A sliding cargo bed is guided at its head by one roller on each side. This part is the short bracket that reaches from the bed's frame to the roller's block. Two per carrier, 40 a year.

Distances are outward from the frame tube's side and up from the carrier's floor. The aluminium tube's side is 40 mm high, from 174 to 214 mm; the tube is 6061-T6 with a 2 mm wall, and ends 17 mm past the bracket's middle. The block's inner face is 41 mm out, and it is aluminium as well. The roller carries up to 400 N, up or down, 73 mm out.

When the bed comes home, the bracket itself meets a rubber buffer: 30 mm in diameter, centred 21 mm out and 194 mm up, with up to 1 kN. When the bed is taken off, the bracket passes over a fixed roller whose rim reaches 180 mm up. Rain and grit get everywhere.

This is a short cantilever that is also a bumper. A solid square bar suits both: it has a flat face for the buffer and plain ends for welding.

I use 20 mm square 6061-T6. At the frame's side the roller's load makes 400 N x 73 mm = 29 N m, or 22 MPa. The buffer's push adds 21 N m the other way, or 16 MPa. Even if both act at once, the corner sees 38 MPa, which the bar's metal beside a weld can bear.

The tube's 2 mm wall can't. It ends only 7 mm beyond the bar, so there is little metal on that side to help. At 115 MPa beside the weld, a yield-line sum with this free end has the tube's side give way at about 35 N m from the roller or 31 N m from the buffer. Both at once take 29/35 + 21/31 = 1.51 of that strength. So I ask the tube's designer for a 3 mm wall. The strength grows with the square of the wall, which brings the sum down to 1.51 / 2.25 = 0.67. This bar mustn't be welded to a 2 mm tube. The wall thickens inward, so the bar fits either way, but each tube gains 0.7 kg and needs end plugs to suit.

The bar is centred 194 mm up, in the middle of the frame tube's side and level with the buffer. Its underside is then at 184 mm and passes the fixed roller with 4 mm to spare. Above and below it there are about 10 mm of the tube's side for the weld.

The length is 41 mm, which just closes the gap to the block. The buffer, from 6 to 36 mm out, lands wholly within that length. One saw cut at each end finishes the part, and it needs no holes.

The part in CadQuery (millimetres):

```python
"""Runner arm. z runs outward from the frame tube's side; the origin lies on the bar's axis, 194 mm up from the floor."""

import cadquery as cq

POLE_X = 270
POLE_D = 32
KEEL = (30, 40)
KEEL_IN = POLE_X - POLE_D / 2
KEEL_OUT = KEEL_IN + KEEL[0]
BAR = 20
RUNNER_X = 345

RUNNER_ARM_L = RUNNER_X - BAR - KEEL_OUT

result = cq.Workplane("XY").box(BAR, BAR, RUNNER_ARM_L, centered=(True, True, False))
```
